This gear passes the motor's torque to the hollow reducer that turns a robot arm on its base. Datum is the reducer's input face, with up positive. That face has a 66 mm pilot 3 mm high and six M6 threads on a 92 mm circle. The pinion has 23 teeth of module 2, and its axis is 108 mm away. Its teeth reach from −2.5 to 16 mm. Above, a 60 × 78 × 10 ball bearing steadies the gear; its inner ring sits from 17 to 27 mm. The housing roof round it is at 19 mm. A fixed 50 mm cable tube passes through the middle.

Peak torque at the gear is 46 N m, at up to 600 rpm, in the reducer's grease. It must come off its pilot for service. We build 300 a year.

Centres of 108 mm at module 2 need 108 teeth in the pair, so this gear has 85. The tip diameter is 174 mm. A 15 mm face lies inside the pinion's teeth at both ends and leaves 4 mm under the roof.

The tooth force is 46 / 0.085 = 540 N, which bends the teeth to only about 40 MPa. Wear matters more, so the gear is turned and hobbed from 16MnCr5 and case hardened, and pilot and bearing seat are ground afterwards. Each tooth is 0.12 mm thin for running play.

The hub carries the bearing on a 60 mm seat above a 65 mm shoulder. Its 54 mm bore clears the cable tube by 2 mm all round. Six M6 heads are sunk 7 mm into the face, clear of the roof. Two M8 threads on a 140 mm circle take a puller.

CAD program (FreeCAD, mm):

```python
"""Centre gear."""

from math import acos, cos, degrees, pi, radians, sin, tan

import FreeCAD as App
import Part
from FreeCAD import Vector


def polar(r, angle, z=0):
    return Vector(r * cos(radians(angle)), r * sin(radians(angle)), z)


def ring(pcd, count, start=0):
    return [polar(pcd / 2, start + 360 * k / count) for k in range(count)]


LEAD = 0.5
SNUG = 0.01
CLEAR = {3: 3.4, 4: 4.5, 5: 5.5, 6: 6.6, 8: 9, 10: 11, 16: 18}
BEARING_6812 = (60, 78, 10)
GEAR_SCREWS = ring(92, 6)
MODULE = 2
GEAR_TEETH = 85
BACKLASH = 0.12
GEAR_W = 15
GEAR_PILOT = 66
GEAR_BORE = 54
PULLER_HOLES = ring(140, 2, 90)


def spun(points):
    # The seam is on -x, in a gap between two teeth
    outline = Part.makePolygon([Vector(-r, 0, z) for r, z in points + points[:1]])
    return Part.Face(outline).revolve(Vector(0, 0, 0), Vector(0, 0, 1), 360)


def holes(spots, d, z0):
    """Cutters from z0 up through the top of the gear's rim."""
    return [Part.makeCylinder(d / 2, GEAR_W + 1 - z0, spot + Vector(0, 0, z0)) for spot in spots]


def involute(module, teeth, backlash, below=1.25):
    """One flank from root to tip, as (radius, half the tooth's angle there); 20 degrees of pressure."""
    pitch = module * teeth / 2
    base, root, tip = pitch * cos(radians(20)), pitch - below * module, pitch + module
    unwound = lambda r: tan(acos(min(base / r, 1))) - acos(min(base / r, 1))
    half = (pi * module / 2 - backlash) / 2 / pitch + unwound(pitch)
    return [(r, degrees(half - unwound(r))) for r in (root + (tip - root) * k / 5 for k in range(6))]


def spline(points):
    curve = Part.BSplineCurve()
    curve.interpolate(points)
    return curve.toShape()


def gear_outline(teeth, z):
    side, step = involute(MODULE, teeth, BACKLASH), 360 / teeth
    (root, foot_angle), (tip, tip_angle), edges = side[0], side[-1], []
    for a in (step * k for k in range(teeth)):
        edges.append(spline([polar(r, a - half, z) for r, half in side]))
        edges.append(Part.Arc(polar(tip, a - tip_angle, z), polar(tip, a, z), polar(tip, a + tip_angle, z)).toShape())
        edges.append(spline([polar(r, a + half, z) for r, half in side]))
        edges.append(Part.Arc(polar(root, a + foot_angle, z), polar(root, a + step / 2, z), polar(root, a + step - foot_angle, z)).toShape())
    return Part.Face(Part.Wire(edges))


tip = MODULE * (GEAR_TEETH + 2) / 2
shoulder = 65 / 2
seat = (BEARING_6812[0] + SNUG) / 2
pilot, bore = GEAR_PILOT / 2, GEAR_BORE / 2
seat_z = GEAR_W + 2
end_z = seat_z + BEARING_6812[2]

# The rim's chamfers run on 1 mm past the tips of the teeth
blank = spun([
    (tip - LEAD, 0),
    (tip + 1, LEAD + 1),
    (tip + 1, GEAR_W - LEAD - 1),
    (tip - LEAD, GEAR_W),
    (shoulder, GEAR_W),
    (shoulder, seat_z - LEAD),
    (shoulder - LEAD, seat_z),
    (seat, seat_z),
    (seat, end_z - LEAD),
    (seat - LEAD, end_z),
    (bore + LEAD, end_z),
    (bore, end_z - LEAD),
    (bore, 4 + LEAD),
    (bore + LEAD, 4),
    (pilot, 4),
    (pilot, LEAD),
    (pilot + LEAD, 0),
])

gear = blank.common(gear_outline(GEAR_TEETH, -1).extrude(Vector(0, 0, 40)))
gear = gear.cut(holes(GEAR_SCREWS, CLEAR[6], -1) + holes(PULLER_HOLES, 8, -1))
gear = gear.cut(holes(GEAR_SCREWS, 11, GEAR_W - 7))

result = gear
Part.show(result)
```
